Along the leading edge of a drone's right wing, the upper and lower skins meet edge to edge. We need a backing inside that seam, over its outer half. It must also locate the upper skin when the wing is closed.

Datum: x forward, y outboard from the aircraft's centreline.
- Leading edge: straight, from (−70, 705) to (−208, 968). Both skins are 0.75 mm thick; the section lines are supplied.
- Ends: another backing strip ends at y 704 on the leading edge, cut square to that edge, and the winglet's root begins inside the wing at y 972.
- Ribs at y 812 and 937 start 11 mm behind the leading edge, measured along x.
- The lower skin is bonded first, the upper one later.

The seam meets rain and 473 Pa of air pressure at 100 km/h, and gets knocked in handling. Sixty are needed a year.

The seam is only 0.75 mm wide to glue, so the strip makes a lap. Its section is a crescent that follows both skins for 9 mm from the edge. That still clears the ribs: 9 mm square to the swept edge is about 10 mm along x.

The section changes along the length as the wing gets thinner, and it is needed in small numbers, so I sinter it in PA12.

The legs are 1 mm thick, flexible enough to settle against the skins. At the nose the crescent is about 1.9 mm thick, where knocks land. A gap of 0.18 mm under each skin is left for glue. Once bonded into the lower skin, the upper leg stands proud and guides the upper skin into line.

It runs from y 705 to 968, about 297 mm along the edge, and clears the next strip by 1 mm and the winglet by 4.

CAD program (CadQuery, mm):

```python
"""Right tip strip. Here y points to the left wing, so the strip lies at negative y: the brief's y with its sign changed."""

import math
import cadquery as cq

TAIL_X = -372
SLICE_IN = 360
SLICE_OUT = 432
HULL = (  # x, half width, height
    (-430, 0, 0), (TAIL_X, 36, 31), (-280, 59, 46), (-180, 77, 64), (0, 96, 94), (130, 113, 108),
    (220, 124, 105), (300, 114, 87), (380, 86, 64), (425, 55, 45), (452, 0, 0))
WING = (  # y, leading edge, trailing edge, height
    (0, 310, -330, 64), (80, 298, -290, 64), (120, 263, -266, 60), (160, 225, -250, 47), (200, 198, -245, 39), (250, 170, -247, 34),
    (SLICE_IN, 112, -257, 30), (SLICE_OUT, 74, -267, 28), (480, 49, -278, 27), (740, -88, -346, 21), (1000, -225, -414, 15))
BLEND = ((-400, 1), (-350, 1), (-270, 1300), (0, 2200), (250, 3600), (460, 3600))  # x, size of the fillet between hull and wing
BELLY = ((-430, 1), (-340, 1), (-150, 1.05), (50, 1.12), (200, 0.98), (330, 0.9), (452, 0.9))  # x, depth of the belly over height of the back
BELLY_SHARE = ((0, 1), (40, 1), (130, 0.4), (230, 0), (1100, 0))  # y, how far the underside follows the belly
TRAILING = 0.6  # half the trailing edge's thickness
PANEL_SKIN = 0.75
SEAM = 0.09  # half the bond line between upper and lower skin
STRIP_LAP, STRIP_WALL = 9, 1  # strips behind the leading edge lap both skins
TIP_STRIP = (705, 836, 968)


def tangents(rows):
    rates = [[(v - u) / (b[0] - a[0]) for u, v in zip(a, b)] for a, b in zip(rows, rows[1:])]
    between = [[2 * p * q / (p + q) if p * q > 0 else 0 for p, q in zip(a, b)] for a, b in zip(rates, rates[1:])]
    return [r[0] for r in rows], [rates[0], *between, rates[-1]]


def faired(rows, x):
    """The row at x, on fair curves that pass through the given rows and never overshoot them."""
    places, slopes = tangents(rows)
    k = min(max(sum(place <= x for place in places) - 1, 0), len(rows) - 2)
    step = places[k + 1] - places[k]
    t = min(max((x - places[k]) / step, 0), 1)
    return [(1 + 2 * t) * (1 - t) ** 2 * a + t * (1 - t) ** 2 * step * p + t * t * (3 - 2 * t) * b + t * t * (t - 1) * step * q
            for a, b, p, q in zip(rows[k], rows[k + 1], slopes[k], slopes[k + 1])][1:]


def thickness(f):
    """The aerofoil's upper side at the share f of its chord; 1 at its crest."""
    return 3 * math.sqrt(f) * (1 - f) * (1 - 0.4 * f)


def underside(f):
    """The lower side over the upper: flat in front, full behind, which gives a tailless wing its reflex."""
    s = min(f / 0.85, 1)
    return 0.45 + 0.55 * s * s * (3 - 2 * s)


HULL_SQUARED = tuple((x, h * h, h / w if w else 0.85) for x, w, h in HULL)  # squares close both ends round


def crown(x, y):
    """Square of the back's height: an elliptical hull, filleted into the wing. Negative outside the plan."""
    square, ratio = faired(HULL_SQUARED, x)
    hull = square - (ratio * y) ** 2 - 70 * max(x - HULL[-1][0], HULL[0][0] - x, 0)
    lead, trail, top = faired(WING, abs(y))
    f = (lead - x) / (lead - trail)
    wing = top ** 2 * (9 * f if f < 0 else 3 * (1 - f) if f > 1 else thickness(f) ** 2)
    (fillet_size,) = faired(BLEND, x)
    return max(hull, wing) + max(fillet_size - abs(hull - wing), 0) ** 3 / (6 * fillet_size ** 2)


def plan_edge(y, way):
    """x of the leading (way 1) or trailing (way -1) edge."""
    inside = sum(faired(WING, abs(y))[:2]) / 2
    outside = inside + way * 500
    for _ in range(36):
        middle = (inside + outside) / 2
        inside, outside = (middle, outside) if crown(middle, y) > 0 else (inside, middle)
    return inside


def height(x, y, side=1):
    """z of the upper (side 1) or lower (side -1) surface."""
    lead, trail, _ = faired(WING, abs(y))
    f = min(max((lead - x) / (lead - trail), 0), 1)
    (share,) = faired(BELLY_SHARE, abs(y))
    ratio = 1 if side > 0 else share * faired(BELLY, x)[0] + (1 - share) * underside(f)
    return side * (ratio * math.sqrt(max(crown(x, y), 0)) + TRAILING * f * f)


def strip_section(y, wall):
    """Square to the leading edge at y: a crescent under both skins."""
    edge = cq.Vector(plan_edge(y, 1), y, 0)
    inward = cq.Vector(-2, plan_edge(y + 1, 1) - plan_edge(y - 1, 1), 0).normalized()

    def outside(behind, side):
        point = edge + inward * behind
        return point + cq.Vector(0, 0, height(point.x, point.y, side))

    def under_skin(reach, side, depth):
        near, far = 0, reach
        for _ in range(24):
            middle = (near + far) / 2
            near, far = (middle, far) if (outside(middle, side) - edge).Length < reach else (near, middle)
        along = (outside(1.02 * near, side) - outside(0.98 * near, side)).normalized()
        return outside(near, side) + (inward * abs(along.z) - cq.Vector(0, 0, side * along.dot(inward))) * depth

    depth = wall + 2 * SEAM
    upper, lower = ([edge + inward * (depth + 0.1), *(under_skin(share * STRIP_LAP, side, depth) for share in (0.3, 0.5, 0.75, 1))] for side in (1, -1))
    back = [*(under_skin(share * STRIP_LAP, 1, depth + STRIP_WALL) for share in (1, 0.65)), edge + inward * (depth + 2 * STRIP_WALL),
            *(under_skin(share * STRIP_LAP, -1, depth + STRIP_WALL) for share in (0.65, 1))]
    curves = [cq.Edge.makeSpline(points, parameters=shares) for points, shares in (
        (upper, [0, 0.3, 0.5, 0.75, 1]), (back, [-1, -0.65, 0, 0.65, 1]), (lower[::-1], [0, 0.25, 0.5, 0.7, 1]))]
    return cq.Wire.assembleEdges(
        [curves[0], cq.Edge.makeLine(upper[-1], back[0]), curves[1], cq.Edge.makeLine(back[-1], lower[-1]), curves[2]])


def strip(stations, wall):
    """Bonded into the lower skin, it locates the upper one and makes a lap of their seam."""
    return cq.Workplane(obj=cq.Solid.makeLoft([strip_section(y, wall) for y in stations]))


def make_left_tip_strip():
    return strip(TIP_STRIP, PANEL_SKIN)


result = make_left_tip_strip().mirror("XZ")
```
